Clean-water tank forming a robot's rear; slides in forward, carried to a sink. Datum: robot's centre line, on the platform that bears the tank.
- 10 litres.
- Outside: rounded square, 247.6 mm half width at the datum, leaning in 11.5 degrees; corner centres 86.5 mm from both middle planes. The front shell begins 13 mm behind the middle, the neck 252 mm up.
- It straddles a tower: 148 mm behind the middle, ±130 mm wide, its rear corners rounded to 36 mm, growing by 0.6 degrees upward.
- Outlet: 10 mm hole for a valve, 190 mm behind, 12 mm up, facing forward; its rubber socket, 16 mm across, runs from there to the tower.
- Level contacts from below: 200 mm behind, ±26 mm.
- Lifting handles at both sides, to 15 mm up, 53 mm behind to 33 mm ahead, their inner faces 227 mm from the middle.
- Two carrying grips on the rear corners, 75 mm wide, facing 23 degrees rearward of straight sideways. Each is held by a row of three 4 mm rivets, 22 mm apart, the middle one 74 mm from the corner's centre.
- Filling from above. 1,500 a year.

The room left is a U round the tower, closed on all sides. Rotational moulding makes such a hollow in one piece without a core or a welded seam, and HDPE suits both the process and water.

The process sets the details. The wall is 3.5 mm, outer edges are rounded to 5 mm or more because powder fills nothing sharper, and every recess has draft. All openings are drilled afterwards.

The tower's notch leaves 1.5 mm of clearance. Underneath, a tunnel 34 mm wide and 25 mm high swallows the rubber socket, so the outlet plugs in as the tank slides home. Notches at the sides clear the lifting handles. At the rear corners, recesses 78 mm wide give fingers room under the grips.

The filler is a 24 mm hole in a channel 74 mm wide and 12 mm deep, open to the rear and to the tower. Two 9.5 mm holes in the floor take sealed electrodes above the level contacts. The volume comes to about 10 litres, to be measured on the first moulding.

The part in CadQuery (millimetres):

```python
"""Clean tank. +x is forward; z is measured from the floor, so the brief's datum lies at z = 192 (PLATFORM)."""

import math
import cadquery as cq

CORNER = 86.5
WALL = 3
PLATFORM = 192
MID_LOW, MID_TOP, MID_HALF, MID_LEAN = 200, 440, 246, 11.5
NECK = 444
SEAM = -13
LATCH_TURN = 113
LATCH_WIDTH = 78
LATCH_LOW = 365
LATCH_RIVETS = [(74, -22), (74, 0), (74, 22)]
FILLER_X, LEVEL_X, LEVEL_Y = -177, -200, (-26, 26)
SEAL_HOLE = 9.5
OUTLET_X = -190
OUTLET_Z = 204
TUNNEL_TOP = 217
TOWER_BACK, TOWER_HALF, TOWER_CORNER = -152, 134, 40
TOWER_TOP = 558
TOWER_DRAFT = 0.6


def tan(degrees):
    return math.tan(math.radians(degrees))


def centred(u, v, width, height):
    return (u - width / 2, u + width / 2, v - height / 2, v + height / 2)


def prism(sides, start, end, draft, radius=0):
    """The rectangle (x0, x1, y0, y1) from start to end along z, narrowing by the draft."""
    x0, x1, y0, y1 = sides
    sketch = cq.Sketch().rect(x1 - x0, y1 - y0)
    if radius:
        sketch = sketch.vertices().fillet(radius)
    plane = cq.Plane(((x0 + x1) / 2, (y0 + y1) / 2, start), (1, 0, 0), (0, 0, math.copysign(1, end - start)))
    return cq.Workplane(plane).placeSketch(sketch).extrude(abs(end - start), taper=draft)


def grown(body, amount):
    """The body with its skin moved outward, rounded at the edges."""
    shells = body.solids().val().shell([], amount).Shells()
    return cq.Solid.makeSolid(max(shells, key=lambda s: s.BoundingBox().DiagonalLength))


def mid_half(z):
    return MID_HALF - (z - MID_LOW) * tan(MID_LEAN)


LATCHES = [cq.Location((-CORNER, s * CORNER, 0), (0, 0, 1), s * LATCH_TURN) for s in (-1, 1)]
TANK_WALL, NOTCH_TOP, FILLER_Z = 3.5, 209, 428
TANK_EDGE = 5  # a rotational mould fills no sharper edge
HANDLE_NOTCHES = [centred(-18, s * 250, 76, 50) for s in (-1, 1)]
TUNNEL = (OUTLET_X, -100, -17, 17)
OUTLET = cq.Plane((OUTLET_X + (OUTLET_Z - PLATFORM + 1) * tan(1), 0, OUTLET_Z), (0, 1, 0), (1, 0, -tan(1)))


def dent(sides, start, end, draft, radius):
    """A recess of the tank with edges of that radius, as it lies in the core."""
    x0, x1, y0, y1 = sides
    inner = (x0 + radius, x1 - radius, y0 + radius, y1 - radius)
    block = prism(inner, start, end - math.copysign(radius, end - start), draft)
    return grown(block, radius + TANK_EDGE)


def clean_core():
    """The tank's form one edge radius under its skin."""
    w, lean = TANK_EDGE, TANK_EDGE / math.cos(math.radians(MID_LEAN))
    half = mid_half(PLATFORM + w) - lean
    core = (
        prism((-half, half, -half, half), PLATFORM + w, MID_TOP - w, MID_LEAN, half - CORNER)
        .faces("<Z").edges().fillet(9 - w)
        .faces(">Z").edges().fillet(6 - w)
    )
    core = core.cut(
        cq.Workplane("XY", origin=(SEAM - 1 - w, 0, 0)).box(420, 800, 1100, centered=(False, True, True))
    )

    grow = 1.5 + w - (TOWER_TOP - NECK) * tan(TOWER_DRAFT)
    side = TOWER_HALF + grow
    core = core.cut(
        prism((TOWER_BACK - grow, 80, -side, side), NECK, PLATFORM - 1, TOWER_DRAFT, TOWER_CORNER + grow)
    )

    for place in LATCHES:
        core = core.cut(dent(centred(127, 0, 86, LATCH_WIDTH), NECK, LATCH_LOW, 1, 3).moved(place))
        core = core.cut(dent((20, 100, -35, 35), NECK, MID_TOP - WALL, 2, 3).moved(place))
    for sides in HANDLE_NOTCHES:
        core = core.cut(dent(sides, PLATFORM - 1, NOTCH_TOP, 1, 1.5))
    core = core.cut(dent(TUNNEL, PLATFORM - 1, TUNNEL_TOP, 1, 3))
    return core.cut(dent((-240, -130, -37, 37), NECK, FILLER_Z, 2, 3))


core = clean_core()
rivets = [(place * cq.Location((x, y, 0))).toTuple()[0] for place in LATCHES for x, y in LATCH_RIVETS]

result = (
    cq.Workplane(obj=grown(core, TANK_EDGE))
    .cut(grown(core, TANK_EDGE - TANK_WALL))
    .cut(cq.Workplane("XY", origin=(FILLER_X, 0, FILLER_Z + 1)).circle(24 / 2).extrude(-9))
    .cut(cq.Workplane(OUTLET).workplane(offset=1).circle(10 / 2).extrude(-7))
    .cut(
        cq.Workplane("XY", origin=(0, 0, PLATFORM))
        .pushPoints([(LEVEL_X, y) for y in LEVEL_Y])
        .circle(SEAL_HOLE / 2)
        .extrude(6)
    )
    .cut(cq.Workplane("XY", origin=(0, 0, MID_TOP)).pushPoints(rivets).circle(4.2 / 2).extrude(-9))
)
```
